A fused quartz flow cell is clamped between two metal nests. The lower joint must seal its two liquid ports; the upper one only cushions the glass. One part should serve both.

- Cell underside: 3.5 x 13.4 mm. Its ports are 0.5 mm long and 1.1 mm wide, centred 5.25 mm either side of the middle.
- Nest: 3.6 x 13.6 mm, about 52 mm² with its corner reliefs.
- With the clamp seated on metal, 0.8 mm is left between quartz and nest floor, above and below.
- Steel tubes, 1.59 mm outside, end flush in the lower floor under the ports. They are brazed in, and the sample should not wash over the braze.
- Liquid: water, methanol or acetonitrile at up to 10 bar. Nothing may leach or swell.
- Room temperature, 4 to 40 °C.
- 1,200 pieces a year.

The solvents decide the material: perfluoroelastomer withstands all three and leaches next to nothing. The shape is flat, so it is cut from 1 mm sheet by a plain water jet, without a mould. It must not be laser-cut: this rubber gives off toxic hydrogen fluoride when it burns, and the residue would stay on edges that the sample wets. The 0.8 mm gap squeezes that sheet by 20%, whatever the screws do.

Rubber keeps its volume when squeezed, so it needs somewhere to go. With only the two port holes, the gasket would cover 43.8 mm² and want 43.8 / 0.8 = 55 mm² in a nest of 52. It would jam, load the glass and close its own ports. A slot of 6.5 x 1.8 mm in the middle brings that down to 32.8 / 0.8 = 41 mm².

The port holes are 1.4 mm wide. That clears the port's 1.2 mm diagonal, yet laps about 0.1 mm over the rim of each tube and so covers the braze. Between hole and slot 1.3 mm of rubber remains.

The outline is that of the cell, 3.5 x 13.4 mm, and drops into the nest with 0.05 mm at the sides. On top of the cell the holes do no harm.

The model, in FreeCAD:

```python
"""Cell gasket."""

import FreeCAD as App
import Part
from FreeCAD import Vector

CHANNEL = 1.1
CELL_L = 11
QUARTZ_T = 1.2
PORT_W = 0.5
CELL_W = CHANNEL + 2 * QUARTZ_T
GASKET_T = 1
PORT_Y = (CELL_L - PORT_W) / 2

length = CELL_L + 2 * QUARTZ_T
z0 = -GASKET_T / 2
gasket = Part.makeBox(CELL_W, length, GASKET_T, Vector(-CELL_W / 2, -length / 2, z0))

ports = [Part.makeCylinder(0.7, GASKET_T, Vector(0, y, z0)) for y in (-PORT_Y, PORT_Y)]

# room for the squeezed rubber
r = 1.8 / 2
h = 6.5 / 2 - r
slot_wire = Part.Wire([
    Part.LineSegment(Vector(r, -h, z0), Vector(r, h, z0)).toShape(),
    Part.Arc(Vector(r, h, z0), Vector(0, h + r, z0), Vector(-r, h, z0)).toShape(),
    Part.LineSegment(Vector(-r, h, z0), Vector(-r, -h, z0)).toShape(),
    Part.Arc(Vector(-r, -h, z0), Vector(0, -h - r, z0), Vector(r, -h, z0)).toShape(),
])
slot = Part.Face(slot_wire).extrude(Vector(0, 0, GASKET_T))

result = gasket.cut(ports + [slot])
Part.show(result)
```
